The rover drives into a dark crater and needs its lamps held in one row across the front.

Datum is the middle of the row, on the rear face of the holder. Eight lamp modules, 22 mm across and 15 mm deep, sit at ±18, ±54, ±90 and ±126 mm. Two pivots carry the row and let its dip be set. Each offers a flat with an M3 thread, at ±143 mm and 9 mm below the middle. The lugs that hold the pivots leave 339 mm between them.

A laser block, 24 x 24 mm, stands on top. Its two screw holes are at ±8 mm, 9 mm in front of the datum face, and are reached only from below. One 3.5 mm cable comes in from behind, and a 1.8 mm cable goes back out to the laser.

Dust, stones and shaking from legged wheels. One a year.

A stock channel already has the shape: 30 x 20 mm with 2 mm walls, in 6063-T6. It only has to be sawn to 300 mm and drilled, which suits a single piece.

Inside it is 26 mm high and 18 mm deep. The lamps are glued to the web, and the channel's edges stand 3 mm proud of the lenses and shield them from knocks. The length covers the lamps and both pivot screws and leaves nearly 20 mm to the lug at each end.

Two 3.4 mm holes in the web meet the pivots' threads. The cables pass through two 6 mm holes with grommets, at 0 and -36 mm, both midway between lamps.

The laser block is screwed on through the upper wall. Below each of its holes, a 7 mm hole in the lower wall lets the driver through. The lamps at ±18 mm reach into the driver's way, so the block is screwed on before they are glued in.

The model, in OpenSCAD:

```openscad
// Light bar, from the datum: x runs along the row to the rover's left, y up, z forward along the beams.

$fn = 96;

SIDES = [-1, 1];  // the rover's right and left
CLEAR_3 = 3.4;  // M3 clearance hole, ISO 273
BAR_L = 300;
BAR_H = 30;
BAR_DEEP = 20;
BAR_T = 2;
LAMP_PITCH = 36;
BAR_SCREW_X = 143;
DRIVER_WAY = 7;
LASER_SCREW_X = 8;
BAR_PIVOT_LOW = 9;
GROMMET_X = [-LAMP_PITCH, 0];  // the cable comes in, and the laser's pair goes out
GROMMET_D = 6;
LASER_SCREW_Z = BAR_DEEP / 2 - 1;
eps = 0.1;

// A hole through the floor of the channel.
module floor_hole(d) {
    translate([0, 0, -eps])
        cylinder(d = d, h = BAR_T + 2 * eps);
}

// A hole along y through the wall whose lower face is at y.
module wall_hole(x, y, d) {
    translate([x, y - eps, LASER_SCREW_Z])
        rotate([-90, 0, 0])
            cylinder(d = d, h = BAR_T + 2 * eps);
}

module light_bar() {
    difference() {
        translate([-BAR_L / 2, -BAR_H / 2, 0])
            cube([BAR_L, BAR_H, BAR_DEEP]);
        translate([-BAR_L / 2 - eps, -BAR_H / 2 + BAR_T, BAR_T])
            cube([BAR_L + 2 * eps, BAR_H - 2 * BAR_T, BAR_DEEP]);
        for (side = SIDES)
            translate([side * BAR_SCREW_X, -BAR_PIVOT_LOW, 0])
                floor_hole(CLEAR_3);
        for (x = GROMMET_X)
            translate([x, 0, 0])
                floor_hole(GROMMET_D);
        for (side = SIDES) {
            wall_hole(side * LASER_SCREW_X, BAR_H / 2 - BAR_T, CLEAR_3);
            wall_hole(side * LASER_SCREW_X, -BAR_H / 2, DRIVER_WAY);  // for the driver
        }
    }
}

light_bar();
```
